- Keeps the spindle of a slip ring from turning while the drum round it turns with a camera head. It also carries the switch that finds the head's zero.
- Spindle: 6 mm, with two flats 5 mm apart. Its leads come out of the end and are already fitted with a plug.
- Supports: two M2.5 standoffs, 34 mm apart, level with each other. The spindle's axis lies midway between them and 26.8 mm below.
- Switch: 5 × 4.5 × 1.6 mm, glued on, 16 mm from the spindle's axis towards the standoffs. A magnet passes it there.
- Room: 44 mm wide, inside a dry, gas-filled carrier.
- Load: less than 0.1 N m.
- 200 a year.

With so little torque, a flat T of 2 mm sheet is enough. It is laser cut from 6061-T6 and needs no bending.

The crossbar, 43 × 8 mm, fits the room with 0.5 mm at each end and has two 2.9 mm holes for the standoffs' screws. A leg 14 mm wide reaches down past the spindle.

The slot for the flats is 5.2 mm wide, so the spindle has a little play and is not forced sideways if the supports are slightly off. It is open at the end of the leg. The leads slip in there from the side, and the plug need not be threaded through a hole. Two prongs of 4.4 mm remain. At 0.1 N m the flats press on them with some tens of newtons at most.

Between crossbar and slot the leg is solid, and that is where the switch sits. Outer corners have a 3 mm radius.

The part in build123d (millimetres):

```python
"""Torque arm. Holds the slip ring's spindle still by its flats; the slot is open, so that the leads needn't be threaded.

The origin lies midway between the standoffs' holes, and y points down, towards the spindle.
"""

from build123d import *

BOTH = (1, -1)
CLEARANCE = {2: 2.4, 2.5: 2.9, 3: 3.4, 4: 4.5, 5: 5.5, 6: 6.6, 8: 9}  # ISO 273
ROLL_Z = -82
BACK_ROOM = 22
ROLL_M = 0.8
ROLL_PINION = 17
ROLL_TEETH = 50
ROLL_MOTOR_Z = ROLL_Z + ROLL_M * (ROLL_PINION + ROLL_TEETH) / 2
ROLL_PLATE_T = 2
ROLL_PLATE_SCREW = 17
SPINDLE = (6, 5)
ROLL_CENTRES = ROLL_MOTOR_Z - ROLL_Z

with BuildPart() as arm:
    with BuildSketch() as flat:
        Rectangle(2 * BACK_ROOM - 1, 8)
        Rectangle(14, ROLL_CENTRES + 5, align=(Align.CENTER, Align.MIN))
        fillet(flat.vertices(), 3)
        with Locations((0, ROLL_CENTRES - SPINDLE[0] / 2 - 0.5)):
            Rectangle(SPINDLE[1] + 0.2, ROLL_CENTRES, align=(Align.CENTER, Align.MIN), mode=Mode.SUBTRACT)
        with Locations(*[(s * ROLL_PLATE_SCREW, 0) for s in BOTH]):
            Circle(CLEARANCE[2.5] / 2, mode=Mode.SUBTRACT)
    extrude(amount=ROLL_PLATE_T)

result = arm.part
```
